We need the body of a small ducted drone: it rings four 76 mm propellers and carries everything else. Datum: middle of the rotor axes, x forward, y left, z = 0 at the rings' lower edge.

- Rotors at (±45, ±50).
- Motor deck, underside z = 21: M2 at (±7.7, ±28.3), (26.8, ±11.3) and (-36, ±8.3). A 1 mm board lies under it behind x = -32.5. Four other screws have their heads under the deck, 3.5 mm wide and down to z = 19.7, at (±16.3, ±23.3).
- Camera frame: feet on z = 9.5, M2 at (57.8, ±10.3). It reaches down to z = 9.5 within y ±8 ahead of x = 24.8, and within y ±13.5 ahead of x = 51.
- Floor plate, top z = -2.5: M2 at (±29.5, 0), (0, ±27). Its screw heads reach z = -4.6 and must clear the ground.
- Inside: a 33.5 mm square unit, turned 45 degrees, z -2.5 to 10.5, and a flight board above. USB plugs, 12.4 x 6.5, reach both from the left; motor leads leave under the deck's diagonal arms.

Thrust 2.5 N a motor; crashes at -10 to 40 °C; screws reopened often. 1,500 a year.

Crashes in the cold ask for a tough plastic, and one piece with rings, bay and feet asks for a mould, which 1,500 a year can pay for. I choose injection-moulded polycarbonate.

The bores are 79 mm, 1.5 mm clear of the tips, with a 3 mm flare at the inlet. Skirts of about 1.5 mm hang from a 1.4 mm lip, cored from below so that the wall stays even. The bay's walls follow the rings up to the deck, with a step for the board, and ramp down to a kerb for the camera frame.

Everything draws straight up or down with 1 degree of draft on the main walls. The flight board's port and the lead notches open at the top, and the lower port opens at the bottom, so the mould needs no slides.

Frequent reopening would strip threads in plastic, so the posts have tapered 2.7 mm seats for heat-set brass inserts. Six legs reach z = -5.5, 0.9 mm below the floor's screw heads.

The model, in CadQuery:

```python
"""Guard."""

from math import atan2, cos, degrees, hypot, radians, sin, sqrt, tan
import cadquery as cq

ROTOR_X, ROTOR_Y = 45, 50  # rotor axes: 135 mm over the diagonal
DECK_Z = 21  # top of the guard, underside of the main plate
SIDES = (1, -1)  # left, right
ROTORS = [(i * ROTOR_X, j * ROTOR_Y) for i in SIDES for j in SIDES]
SIDE_SCREW, TAIL_SCREW = (7.7, 28.3), (-36, 8.3)
NOSE_SCREW, FRONT_SCREW = (26.8, 11.3), (57.8, 10.3)
SIDE_SCREWS = [(i * SIDE_SCREW[0], j * SIDE_SCREW[1]) for i in SIDES for j in SIDES]
TAIL_SCREWS, NOSE_SCREWS, FRONT_SCREWS = ([(x, j * y) for j in SIDES] for x, y in (TAIL_SCREW, NOSE_SCREW, FRONT_SCREW))
FLOOR_X, FLOOR_Y = 29.5, 27  # screws of the bottom plate
FLOOR_SCREWS = [(FLOOR_X, 0), (0, FLOOR_Y), (-FLOOR_X, 0), (0, -FLOOR_Y)]
INSERT_D = 2.7
DRAFT = 1
BORE_R, FLARE_R = 39.5, 3  # 1.5 mm tip gap round a 76 mm propeller, 1 mm at ribs and posts
RING_H, LIP_R, LIP_T, LIP_EDGE = 8.5, 45.3, 1.4, 0.7
LIP_Z = RING_H - LIP_T  # the mould's parting plane
SKIRT_R, COVE_R, WEDGE_R = 41.1, 2, 0.55
SIDE_BRIDGE_R, END_BRIDGE_R, OPENING_R = 15, 58, 0.9
WALL_R, WALL_T, WALL_CORNER_R, POST_BLEND_R = 40.05, 1.5, 2, 0.5
BAY_Y, BAY_TAIL_X, WEB_LEDGE = 31.1, -58, 0.9
BAY_OPEN_X, BAY_OPEN_Y, CROSSBAR_X = 26, 24, 33  # opening for the 33.5 mm video unit
TAIL_VENT_X = -55  # the bay's air leaves under the tail
RAMP_X, KERB_Z = (29.5, 40.5), 9.5
POST_R, CORE_FLOOR = 2.6, 1.5  # cored beyond the inserts
SEAT_MOUTH_D, SEAT_DRAFT = INSERT_D, 0.5  # 0.3 to 0.4 under the knurl, which melts into it
FRONT_POST_Z, FLOOR_BOSS_R = 3, 2.8
LEAD_NOTCH_W, LEAD_NOTCH_H = 9.5, 3.2  # under each arm, for the motor leads and the screw head that hangs there
TIE_RIB_W, TIE_RIB_H, TIE_RIB_PITCH = 1.6, 0.5, 4
PORT_AT, PORT_L, PORT_R, PORT_DRAFT = 26, 12, 1.5, 3
BOARD_PORT_ANGLE, BOARD_PORT_W, BOARD_PORT_H = 135, 17.5, 9.5  # flight board: down from the deck
VIDEO_PORT_ANGLE, VIDEO_PORT_W = 45, 14  # video unit: open below
LEG, LEG_H, LEG_L, LEG_T, LEG_R, LEG_RIB_T, LEG_DRAFT = (41, 6.6), 5.5, 8, 1.3, 1, 1.1, 0.5
ARM_ANGLE = 45
VIDEO_H, FLIGHT_BOARD_H, BAY_AIR = 13, 9, 1.5  # DJI O4 Pro unit, all-in-one board with its grommets, and the gap between them
FLOOR_TOP = DECK_Z - FLIGHT_BOARD_H - BAY_AIR - VIDEO_H
BOARD_T = 1
BOARD_FRONT_X = -32.5
BOARD_PLAY = 0.3
BOARD_Z = DECK_Z - BOARD_T
UP = cq.Vector(0, 0, 1)


def polar(r, angle):
    return r * cos(radians(angle)), r * sin(radians(angle))


def grown(rounds, by):
    return [(x, y, r + by) for x, y, r in rounds]


def outline(rounds, z):
    """A closed wire, counterclockwise along arcs (x, y, r) that touch; r is negative for hollows, and a line joins arcs of equal r."""
    arcs = [(cq.Vector(x, y, z), r) for x, y, r in rounds]
    joints = []
    for (a, r), (b, s) in zip(arcs, arcs[1:] + arcs[:1]):
        out = (b - a).cross(UP).normalized() if r == s else (b - a) * (1 / (r - s))
        joints.append((a + out * r, b + out * s, r == s))
    edges = []
    for i, (centre, r) in enumerate(arcs):
        start, (end, following, straight) = joints[i - 1][1], joints[i]
        crown = centre + (end - start).cross(UP).normalized() * r
        edges.append(cq.Edge.makeThreePointArc(start, crown, end))
        if straight:
            edges.append(cq.Edge.makeLine(end, following))
    return cq.Wire.assembleEdges(edges)


def blended(hollows, r):
    """A row of hollows that cross, with a round of radius r in each corner between them."""
    row = [hollows[0]]
    for (ax, ay, ar), (bx, by, br) in zip(hollows, hollows[1:]):
        gap = hypot(bx - ax, by - ay)
        ux, uy = (bx - ax) / gap, (by - ay) / gap
        along = ((r - ar) ** 2 - (r - br) ** 2 + gap**2) / (2 * gap)
        aside = sqrt((r - ar) ** 2 - along**2)
        row += [(ax + along * ux - aside * uy, ay + along * uy + aside * ux, r), (bx, by, br)]
    return row


def four_lobes(x, y, r, side_r, end_r):
    """Four circles at (+-x, +-y) joined by hollow arcs."""
    side = y + sqrt((r + side_r) ** 2 - x**2)
    end = x + sqrt((r + end_r) ** 2 - y**2)
    return [
        (end, 0, -end_r),
        (x, y, r),
        (0, side, -side_r),
        (-x, y, r),
        (-end, 0, -end_r),
        (-x, -y, r),
        (0, -side, -side_r),
        (x, -y, r),
    ]


def drafted(rounds, z, height, angle):
    """An outline set at z and drawn up or down; it narrows by that angle as it goes, or widens if that is negative."""
    far = grown(rounds, -abs(height) * tan(radians(angle)))
    return cq.Workplane(obj=cq.Solid.makeLoft([outline(rounds, z), outline(far, z + height)], True))


def drafted_block(length, width, z, height, angle):
    """The same for a rectangle."""
    less = 2 * abs(height) * tan(radians(angle))
    return (
        cq.Workplane(origin=(0, 0, z))
        .rect(length, width)
        .workplane(offset=height)
        .rect(length - less, width - less)
        .loft(ruled=True)
    )


def guard_outline(inset=0):
    return grown(four_lobes(ROTOR_X, ROTOR_Y, LIP_R, SIDE_BRIDGE_R, END_BRIDGE_R), -inset)


def waisted(x0, x1, half_width, front, tail, r):
    """A rectangle along the craft, hollowed on both sides by a front and a tail row; r is the radius of its corners."""

    def end_corner(x, hollow):
        hx, hy, hr = hollow
        return x, hy - sqrt((r - hr) ** 2 - (x - hx) ** 2), r

    def side_corner(hollow, way):
        hx, hy, hr = hollow
        y = half_width - r
        return hx - way * sqrt((r - hr) ** 2 - (y - hy) ** 2), y, r

    half = [end_corner(x1 - r, front[0]), *blended(front, r), side_corner(front[-1], 1)]
    half += [side_corner(tail[0], -1), *blended(tail, r), end_corner(x0 + r, tail[-1])]
    return half + [(x, -y, c) for x, y, c in reversed(half)]


def arm_places(reach):
    """Places on the four arms, that far in from the rotor axes, with x along the arm."""
    return [
        cq.Location((x, y, 0), (0, 0, 1), degrees(atan2(y / ROTOR_Y * tan(radians(ARM_ANGLE)), x / ROTOR_X)))
        * cq.Location((-reach, 0, 0))
        for x, y in ROTORS
    ]


def notch(angle, width, end_z, mouth_z):
    """What a port takes out of the guard, square to one side of the boards' diamond; it widens from its round-cornered end to its mouth."""
    return (
        drafted_block(PORT_L, width, end_z, mouth_z - end_z, -PORT_DRAFT)
        .faces("<Z" if mouth_z > end_z else ">Z")
        .edges("|X")
        .fillet(PORT_R)
        .translate((PORT_AT, 0, 0))
        .rotate((0, 0, 0), (0, 0, 1), angle)
    )


def video_port():
    """Through skirt, lip and wall, up to the video unit's top."""
    return notch(VIDEO_PORT_ANGLE, VIDEO_PORT_W, FLOOR_TOP + VIDEO_H, FLOOR_TOP)


def make_bay_walls():
    """The guard's raised centre: walls that follow the rings, with the screw posts."""
    height = DECK_Z - LIP_Z
    lean = tan(radians(DRAFT))
    post_r = POST_R + height * lean
    front_ring, tail_ring = ((i * ROTOR_X, ROTOR_Y, -WALL_R - WALL_T) for i in SIDES)
    nose_post, side_post, tail_post = ((x, y, -post_r) for x, y in (NOSE_SCREW, SIDE_SCREW, TAIL_SCREW))
    room = waisted(
        BAY_TAIL_X + WALL_T,
        FRONT_SCREW[0] + 5 * WALL_T,
        BAY_Y - WALL_T,
        [front_ring, nose_post, front_ring, side_post],
        [(-SIDE_SCREW[0], SIDE_SCREW[1], -post_r), tail_ring, tail_post, tail_ring],
        POST_BLEND_R,
    )
    outside = waisted(
        BAY_TAIL_X,
        FRONT_SCREW[0] + 4 * WALL_T,
        BAY_Y,
        [(ROTOR_X, ROTOR_Y, -WALL_R)],
        [(-ROTOR_X, ROTOR_Y, -WALL_R)],
        WALL_CORNER_R,
    )
    walls = drafted(outside, LIP_Z, height, DRAFT).cut(drafted(room, LIP_Z, height, -DRAFT))
    # The walls ramp down to a kerb beside the cage, which ends at the front screws
    ramp = (
        cq.Workplane("XZ")
        .polyline(
            [
                (RAMP_X[0], DECK_Z),
                (RAMP_X[1], KERB_Z),
                (FRONT_SCREW[0] - (KERB_Z - LIP_Z) * lean, KERB_Z),
                (FRONT_SCREW[0] + LIP_Z * lean, 0),
                (2 * ROTOR_X, 0),
                (2 * ROTOR_X, DECK_Z),
            ]
        )
        .close()
        .extrude(BAY_Y, both=True)
    )
    walls = walls.cut(ramp)
    # Step for the connector board
    walls = walls.cut(
        cq.Workplane(origin=(BOARD_FRONT_X + BOARD_PLAY - ROTOR_X, 0, BOARD_Z)).box(
            ROTOR_X, 2 * BAY_Y, BOARD_T, centered=(False, True, False)
        )
    )
    lead_notch = drafted_block(4 * WALL_T, LEAD_NOTCH_W, DECK_Z, -LEAD_NOTCH_H, PORT_DRAFT).val()
    for place in arm_places(WALL_R + WALL_T / 2):
        walls = walls.cut(cq.Workplane(obj=lead_notch.moved(place)))
    return walls.cut(notch(BOARD_PORT_ANGLE, BOARD_PORT_W, DECK_Z - BOARD_PORT_H, DECK_Z))


def make_guard():
    lean = tan(radians(DRAFT))
    openings = (
        cq.Sketch()
        .face(outline(guard_outline(LIP_R - BORE_R), 0))
        .push(ROTORS)
        .circle(LIP_R, mode="s")
    )
    for x0, x1 in ((BAY_TAIL_X - WEB_LEDGE, TAIL_VENT_X), (-CROSSBAR_X, -BAY_OPEN_X), (BAY_OPEN_X, CROSSBAR_X)):
        openings = openings.reset().push([((x0 + x1) / 2, 0)]).rect(x1 - x0, ROTOR_Y, mode="s")
    openings = (
        openings.reset()
        .push([(0, j * (BAY_OPEN_Y + BAY_Y + WEB_LEDGE) / 2) for j in SIDES])
        .rect(ROTOR_X, BAY_Y + WEB_LEDGE - BAY_OPEN_Y, mode="s")
        .reset()
        .vertices()
        .fillet(OPENING_R)
        .reset()
    )
    # What lies inside the bridges and outside the four rings
    hollows = [(x, y, -SKIRT_R if r > 0 else r) for x, y, r in guard_outline(LIP_R - BORE_R)]
    relief = blended(hollows + hollows[:1], WEDGE_R)[:-1]

    # Lip over rings and bridges
    guard = (
        cq.Workplane(obj=cq.Solid.extrudeLinear(outline(guard_outline(), LIP_Z), [], cq.Vector(0, 0, LIP_T)))
        .cut(cq.Workplane(origin=(0, 0, LIP_Z)).placeSketch(openings).extrude(LIP_T))
        .faces(">Z")
        .edges()
        .fillet(LIP_EDGE)
    )
    # Skirt, blended into the lip
    guard = guard.union(drafted(guard_outline(LIP_R - SKIRT_R), LIP_Z, -LIP_Z, DRAFT))
    underside = max(guard.faces("|Z").faces(">Z[1]").vals(), key=lambda f: f.Area())
    guard = guard.newObject(underside.innerWires()[0].Edges()).fillet(COVE_R)
    # Four flared ducts
    throat = BORE_R + RING_H * lean
    flare = FLARE_R * tan(radians((90 - DRAFT) / 2))
    for x, y in ROTORS:
        duct = (
            cq.Workplane(cq.Plane((x, y, 0), (0, y, 0), (y, 0, 0)))
            .moveTo(0, 0)
            .lineTo(BORE_R, 0)
            .lineTo(throat - flare * sin(radians(DRAFT)), RING_H - flare * cos(radians(DRAFT)))
            .tangentArcPoint((throat + flare, RING_H), relative=False)
            .lineTo(LIP_R, RING_H)
            .lineTo(LIP_R, RING_H + 1)
            .lineTo(0, RING_H + 1)
            .close()
            .revolve(360, (0, 0), (0, 1))
        )
        guard = guard.cut(duct)
    # A pair of ribs where front and rear rings meet
    rib = (
        drafted_block(2 * (ROTOR_X - BORE_R + TIE_RIB_H), TIE_RIB_W, 0, RING_H + TIE_RIB_H, DRAFT)
        .faces(">Z")
        .edges("|Y")
        .fillet(FLARE_R + TIE_RIB_H)
    )
    for y in (j * ROTOR_Y + k * TIE_RIB_PITCH / 2 for j in SIDES for k in SIDES):
        guard = guard.union(rib.translate((0, y, 0)))
    # Posts under the cage's front feet
    for x, y in FRONT_SCREWS:
        guard = guard.union(cq.Workplane(obj=cq.Solid.makeCone(POST_R, POST_R - KERB_Z * lean, KERB_Z, cq.Vector(x, y, 0))))
    # Cored out from below to an even wall
    guard = guard.cut(drafted(relief, LIP_Z, -LIP_Z, -DRAFT))
    back = SKIRT_R - LIP_T / 2
    for x, y in ROTORS:
        inward = degrees(atan2(-y, -x))
        ray = cq.Vector(*polar(1, inward - 80), 0)
        guard = guard.union(
            cq.Workplane(cq.Plane((x, y, 0), ray, ray.cross(UP)))
            .polyline([(back, LIP_Z), (back, LIP_Z - COVE_R), (back + COVE_R, LIP_Z)])
            .close()
            .revolve(160, (0, 0), (0, 1))
        )
    guard = guard.union(make_bay_walls()).cut(video_port())
    # Bosses under the lip
    for places, z, r in ((FLOOR_SCREWS, FLOOR_TOP, FLOOR_BOSS_R), (FRONT_SCREWS, FRONT_POST_Z, POST_R - 0.2)):
        for x, y in places:
            boss = cq.Solid.makeCone(r - (LIP_Z - z) * lean, r, LIP_Z - z, cq.Vector(x, y, z))
            guard = guard.union(cq.Workplane(obj=boss))
    # Legs, each tied to the skirt by a rib
    in_skirt = SKIRT_R - LIP_T / 2
    legs = [
        (cq.Location((i * LEG[0], j * LEG[1], 0), (0, 0, 1), 90 - 90 * j), 0, ROTOR_Y - in_skirt - LEG[1])
        for i in SIDES
        for j in SIDES
    ]
    legs += [(cq.Location((0, j * ROTOR_Y, 0), (0, 0, 1), 90), in_skirt - ROTOR_X, ROTOR_X - in_skirt) for j in SIDES]
    blade = (
        drafted_block(LEG_L, LEG_T, -LEG_H, LEG_H + LIP_Z, -LEG_DRAFT)
        .faces("<Z")
        .edges("|Y")
        .fillet(LEG_R)
    )
    for place, y0, y1 in legs:
        leg_rib = drafted_block(LEG_RIB_T, y1 - y0, 0, LIP_Z, -LEG_DRAFT).translate((0, (y0 + y1) / 2, 0))
        guard = guard.union(cq.Workplane(obj=blade.val().moved(place)))
        guard = guard.union(cq.Workplane(obj=leg_rib.val().moved(place)))
    # Seats for the inserts, cored on beyond them
    for places, mouth, bottom in (
        (SIDE_SCREWS + NOSE_SCREWS, DECK_Z, LIP_Z + CORE_FLOOR),
        (TAIL_SCREWS, BOARD_Z, LIP_Z + CORE_FLOOR),
        (FRONT_SCREWS, KERB_Z, FRONT_POST_Z + CORE_FLOOR),
        (FLOOR_SCREWS, FLOOR_TOP, LIP_Z),
    ):
        depth = abs(mouth - bottom)
        for x, y in places:
            seat = cq.Solid.makeCone(
                SEAT_MOUTH_D / 2,
                SEAT_MOUTH_D / 2 - depth * tan(radians(SEAT_DRAFT)),
                depth,
                cq.Vector(x, y, mouth),
                cq.Vector(0, 0, bottom - mouth),
            )
            guard = guard.cut(cq.Workplane(obj=seat))
    return guard


result = make_guard()
```
